At the top of each door post a plastic roller keeps the curtain off the edge of the opening. It is also the last stop if the motor overruns. Design what carries it.

- Post: 60 mm square steel tube, 3 mm wall. It may be drilled and welded, and is coated afterwards.
- Roller: 30 mm outside, 15 mm bore, 50 mm long. Its near end stands 75 mm out from the post's inner face, beyond a guide.
- Worst load: 560 N upward, 95 mm from that face, when the curtain's stop hits the roller.
- In normal use the roller turns for 24 s at a time, several times a day.
- The roller must be replaceable on site.
- Two a door, 8,000 a year, in outdoor air.

This is a cantilever, and its worst section is at the post's face: 560 N at 95 mm. An 18 mm bar sees 93 MPa there. Mild steel of this size yields at 225 MPa, and a 12 mm bar would reach 314 MPa.

The axle is sawn from bright mild steel bar, 191 mm long. It runs through both walls of the post and is welded at each, so the 60 mm between them takes the bending and no single 3 mm wall has to.

The outer end is turned to 14.5 mm, half a millimetre under the roller's bore. The step back to 18 mm lies 75 mm from the post and stops the roller's inner end. A groove, 12 mm in diameter, takes a standard clip at the outer end. Between step and clip the roller has 1.2 mm of end play, and it comes off when the clip is removed.

The turned end is capped while the post is coated. The groove is 1.35 mm wide and the clip 1.3 mm thick, so a coat of 0.06 mm on each side of the groove would leave 1.23 mm and keep the clip out. The bare end is coated with water-resistant grease before the roller goes on, and again whenever the roller is replaced.

CAD program (CadQuery, mm):

```python
"""Roller axle. z = 0 is the post's outer face; its inner face lies at z = POST, and the roller beyond that."""

import cadquery as cq

GUIDE_W = 75
POST = 60
ROLLER_BORE = 15
ROLLER_L = 50
AXLE_D = 18
AXLE_L = POST + GUIDE_W
JOURNAL_D = ROLLER_BORE - 0.5
AXLE_GROOVE = AXLE_L + ROLLER_L + 1.2
AXLE_TOP, CLIP_D, CLIP_W = AXLE_GROOVE + 5, 12, 1.35  # groove for a DIN 6799 12 clip

groove = (
    cq.Workplane("XY", origin=(0, 0, AXLE_GROOVE))
    .circle(AXLE_D)
    .circle(CLIP_D / 2)
    .extrude(CLIP_W)
)

axle = (
    cq.Workplane("XY")
    .circle(AXLE_D / 2)
    .extrude(AXLE_L)
    .union(cq.Workplane("XY").circle(JOURNAL_D / 2).extrude(AXLE_TOP))
    .faces(">Z")
    .edges()
    .chamfer(0.5)
    .cut(groove)
)

result = axle
```
